Through this door the caretaker reaches the sweeper's fuses and battery plugs. It folds down by 90°.

Origin: the lower front corner of the seams; u rearward, v up. The foot runs from u = 0 to 500, the top from −153 to 799 at v = 452. Beside and below it are fixed ABS panels with 12 mm deep rims, above it the roof; seams are 3 mm wide, and widen to about 6 mm at the rear lower corner. The edge of the panel below lies 18.5 mm under the hinge axis, measured at the back of its rim.

The hinge axis lies at v = 17, 12.5 mm behind the outer face, with hinges at u = 77 and 427. A magnetic catch sits at u = 317, v = 394. Wires hold the open door. Hands, sun and hosing are its loads. 100 a year.

The door has to be light, because it hangs from two hinges at its foot and drops when released. Vacuum-formed ABS with a 5 mm wall makes the face about 1.7 kg, on a form that 100 a year can pay for.

The border is turned in by 12 mm with 3° of draft. This rim stiffens a face 950 mm wide at the top and matches the panels around it.

The round edge is needed for the swing. A sharp lower edge would pass 19.4 mm below the hinge axis and catch the panel 18.5 mm below. With an 8 mm radius it reaches only about 16.6 mm.

The corners are rounded to between 10 and 14 mm, so the sheet thins less there as it is drawn. Hinges, catch plate and wire eyes can be bonded inside, so the face stays unbroken.

The part in build123d (millimetres):

```python
"""Door left. x = u + 133 and y = v + 440; z = 0 is the outer face, and z points outward."""

import math
from functools import cache
from build123d import *

WALL = 5  # formed ABS
HALF = 385  # half the body's width at the belt seam
TUMBLE = 1.5  # the sides lean in above the belt
SKIRT = 122
BELT = 440
CANT = 892
SHOULDER = 925
TAPER = 2.2  # and draw in toward the nose
SEAM = 3  # gap between panels
NOSE_SEAM = -236
TAIL_SEAM = 1018
DOOR_TOP, DOOR_FOOT = (-20, 932), (133, 636)
TRAY_DEPTH, TRAY_EDGE, TRAY_DRAFT = 12, 8, 3
NOSE_HALF = 346
FLAP = (-204, -34, 744, 868)
ARCHES = ((-239, -155, 180), (565, 648, 947))  # y of each arch's foot, front top corner and rear edge
ARCH_TOP, ARCH_CORNER = 343, 92
FLARE, FLARE_BAND, FLARE_SLOPE = 17, 22, 33


def sin(a):
    return math.sin(math.radians(a))


def cos(a):
    return math.cos(math.radians(a))


def tan(a):
    return math.tan(math.radians(a))


def seat(point, normal, x_dir=None):
    """The place whose z axis is the normal."""
    return Plane(origin=point, x_dir=x_dir, z_dir=normal).location


def outline(points, radius=0):
    """A polygon; a point may carry its own corner radius."""
    flat = [p[:2] for p in points]
    if sum(a[0] * b[1] - a[1] * b[0] for a, b in zip(flat, flat[1:] + flat[:1])) < 0:
        flat.reverse()
    with BuildSketch() as sketch:
        Polygon(*flat, align=None)
        for p in points:
            if r := p[2] if len(p) > 2 else radius:
                fillet(sketch.vertices().sort_by_distance((p[0], p[1], 0))[0], r)
    return sketch.sketch


def block(x0, x1, y0, y1, z0, z1):
    return Solid.make_box(abs(x1 - x0), abs(y1 - y0), abs(z1 - z0), Plane((min(x0, x1), min(y0, y1), min(z0, z1))))


def shifted(points, moves):
    """The corners of an anticlockwise polygon after each side has moved outward by its own amount."""
    lines = []
    for a, b, move in zip(points, points[1:] + points[:1], moves):
        n = Vector(b[1] - a[1], a[0] - b[0]).normalized()
        lines.append((n.X, n.Y, n.X * a[0] + n.Y * a[1] + move))
    return [((c * e - b * f) / (a * e - b * d), (a * f - c * d) / (a * e - b * d)) for (a, b, c), (d, e, f) in zip(lines[-1:] + lines[:-1], lines)]


def tray(corners, inset, depth=30, edge=TRAY_EDGE):
    """A panel's body under z = 0. Corners run anticlockwise along the seams: (u, v, radius, draft of the next side)."""
    points, drafts = [c[:2] for c in corners], [c[3] if len(c) > 3 else TRAY_DRAFT for c in corners]
    levels = [[(*p, -w) for p in shifted(points, [w * tan(a) - inset / cos(a) - SEAM / 2 - TRAY_DEPTH * tan(TRAY_DRAFT) for a in drafts])] for w in (inset, depth)]
    with BuildPart() as body:
        add(Solid.make_loft([Wire.make_polygon(level) for level in levels], ruled=True))
        for k, (top, foot) in enumerate(zip(*levels)):
            a, b, c = (Vector(points[(k + i) % len(points)]) for i in (-1, 0, 1))
            bulge = 1 if (b - a).cross(c - b).Z > 0 else -1
            fillet(body.edges().sort_by_distance((Vector(top) + Vector(foot)) / 2)[0], corners[k][2] - bulge * inset)
        fillet(body.faces().sort_by(Axis.Z)[-1].edges(), edge - inset)
    return body.part


def handed(part, side):
    """The piece for the left (1), or its mirror image for the right (-1)."""
    return part if side > 0 else part.mirror(Plane.YZ)


def side_place(side, lean=TUMBLE):
    """Where a side panel lies: its x runs along the body, its y up from the floor, its z out of the outer face."""
    return seat((side * HALF, 0, BELT), (side * cos(lean), 0, sin(lean)), (0, side, 0)) * Pos(0, -BELT, 0)


def front_side_place(side):
    return side_place(side) * Pos(side * NOSE_SEAM, 0) * Rot(0, -side * TAPER, 0) * Pos(-side * NOSE_SEAM, 0)


SIDE_OUTLINES = {
    "front quarter": [(NOSE_SEAM, BELT, 10), (DOOR_FOOT[0], BELT, 10), (DOOR_TOP[0], CANT, 12), (NOSE_SEAM, CANT, 10)],
    "door": [(DOOR_FOOT[0], BELT, 10), (DOOR_FOOT[1] - 3, BELT, 14), (DOOR_TOP[1], CANT, 10), (DOOR_TOP[0], CANT, 10)],
    "rear quarter": [(DOOR_FOOT[1], BELT, 10), (TAIL_SEAM, BELT, 10), (TAIL_SEAM, CANT, 10), (DOOR_TOP[1], CANT, 10)],
    "front side": [(-542, 408, 9), (-522, 408, 3), (-462, 337, 24), (-338, 337, 10), (-323, 375, 50), (NOSE_SEAM, BELT, 10), (NOSE_SEAM, SHOULDER + 3, 10, 45), (-472, SHOULDER + 3, 14, 58), (-546, 790, 330, 58)],  # its point is cut level, for the bumper to pass
    "flap": [(FLAP[0], FLAP[2], 14), (FLAP[1], FLAP[2], 14), (FLAP[1], FLAP[3], 14), (FLAP[0], FLAP[3], 14)],
    "lower side": [(-368, 40, 12), (TAIL_SEAM, 40, 12), (TAIL_SEAM, BELT, 10), (NOSE_SEAM, BELT, 14), (-322, 374, 50), (-337, 336, 50)]}


def arch(k, grow=0, foot=60):
    """Side view of a wheel arch, anticlockwise, carried on down to foot."""
    toe, brow, heel = ARCHES[k]
    points = shifted([(toe, SKIRT), (heel, SKIRT), (heel, ARCH_TOP), (brow, ARCH_TOP)], [SKIRT - foot, grow, grow, grow])
    return outline([(*p, r) for p, r in zip(points, (12, 12, ARCH_CORNER + grow, ARCH_CORNER + grow))])


@cache
def side_body(name, inset):
    if name == "front side":  # its rim is plumb, beside the nose
        return side_place(1, 0).inverse() * front_side_place(1) * tray(SIDE_OUTLINES[name], inset, 50)
    with BuildPart() as body:
        add(tray(SIDE_OUTLINES[name], inset))
        if name == "lower side":
            slope = math.degrees(math.atan2(FLARE, FLARE_SLOPE))
            for k in range(2):
                band = FLARE_BAND - inset * tan(slope / 2)
                with BuildPart(mode=Mode.PRIVATE) as flare:
                    loft([Pos(0, 0, -inset) * arch(k, band + FLARE_SLOPE, 62), Pos(0, 0, FLARE - inset) * arch(k, band, 94)], ruled=True)
                    fillet(flare.faces().sort_by(Axis.Z)[-1].edges(), 10 - inset)
                add(flare.part)
                flat = body.faces().filter_by(Plane.XY).filter_by(lambda f: abs(f.center().Z + inset) < 0.01)[0]
                fillet(flat.inner_wires().sort_by(Axis.X)[-1].edges(), 16 + inset)
    return body.part


name = "door"
side = 1
windows = ()

depth = HALF - NOSE_HALF - 1 if name == "front side" else TRAY_DEPTH
with BuildPart() as panel:
    add(side_body(name, 0))
    add(side_body(name, WALL), mode=Mode.SUBTRACT)
    add(block(-700, 1100, SKIRT, 1100, -depth, 50), mode=Mode.INTERSECT)
    for opening in windows:
        extrude(opening, 40, both=True, mode=Mode.SUBTRACT)

result = handed(panel.part, side)
```
